Insulation is needed between the copper and the steel in each slot of a small 460 V servo motor.

- Slot length in the steel: 50.75 mm. At each end a moulded ring 2.5 mm thick continues the same slot.
- Slot section, from the motor axis: mouth 1.6 mm wide; behind it the backs of the tooth tips run from radius 13.8 at the mouth to the sides, where the slot is 4.1 mm wide at radius 13.4; the sides open at 15° each to 8.1 mm at the flat floor, radius 20.9. Corners have 0.5 mm radii.
- It goes in endwise before winding. A needle then works through the mouth, which must stay open.
- After winding, a wedge of the same film, a part of its own, slides in endwise between the liner's lips and the coils and shuts the mouth over the liner's whole length.
- Wire must not touch steel anywhere, the back of the tooth tips included.
- Copper space is scarce.
- Windings may reach 140 °C.
- 72,000 a year.

Film takes far less of the slot than a moulded lining. I choose PPSU, 0.35 mm thick, which stands 140 °C and holds a crease. It is creased to the slot's section as a strip and cut to length, so there is no mould to pay for.

The section follows the slot all the way round: from one edge of the mouth along the back of the tooth tip, up the side, across the floor and back. The two lips cover the backs of the tips, carry the wedge and stop the liner from falling into the bore. They end at the mouth, so its full 1.6 mm stays open. The steel sides of the mouth itself stay bare; the wedge keeps the wound wire off them, so no slot may go without one. Corners follow the slot's 0.5 mm radii.

At 55.75 mm it stands 2.5 mm out of the steel at both ends and finishes flush with the moulded rings. That covers the sharp end of the slot, where wire under tension would cut through first.

The model, in build123d:

```python
"""Slot liner."""

from math import cos, radians, sin, tan
from build123d import *

SLOTS = 12
LAMINATIONS = 145
LAMINATION_T = 0.35
STACK_L = LAMINATIONS * LAMINATION_T
STATOR_BORE = 25
SLOT_ANGLE = 360 / SLOTS
TOOTH_W, TOOTH_TIP_R, SLOT_FLOOR_R, SLOT_MOUTH, SLOT_FILLET = 3, 13.5, 20.9, 1.6, 0.5
LINER_T = 0.35
LINER_CUFF = 2.5


def slope(angle):
    return tan(radians(angle))


def slot_outline():
    """One slot, about the x axis: (x, y, fillet) from its mouth round by the floor and back."""
    half = SLOT_ANGLE / 2
    beside_tooth = lambda r, off: (r * cos(radians(half)) + off * sin(radians(half)), r * sin(radians(half)) - off * cos(radians(half)))
    tip = beside_tooth(TOOTH_TIP_R, TOOTH_W / 2)
    floor = (SLOT_FLOOR_R, tip[1] + (SLOT_FLOOR_R - tip[0]) * slope(half))
    mouth = (tip[0] + (tip[1] - SLOT_MOUTH / 2) * slope(half), SLOT_MOUTH / 2)
    side = [(STATOR_BORE / 2 - 1, SLOT_MOUTH / 2, 0), (*mouth, 0), (*tip, SLOT_FILLET), (*floor, SLOT_FILLET)]
    return [(x, -y, r) for x, y, r in side] + side[::-1]


def liner_section():
    """From the slot's mouth by tooth tip, tooth side and floor to the mouth again."""
    side = [(x, y) for x, y, _ in slot_outline()[1:-1]]
    with BuildSketch() as section:
        with BuildLine():
            FilletPolyline(*side, radius=SLOT_FILLET)
            offset(amount=LINER_T, side=Side.LEFT)
        make_face()
    return section.sketch


with BuildPart() as liner:
    extrude(liner_section(), STACK_L / 2 + LINER_CUFF, both=True)

result = liner.part
```
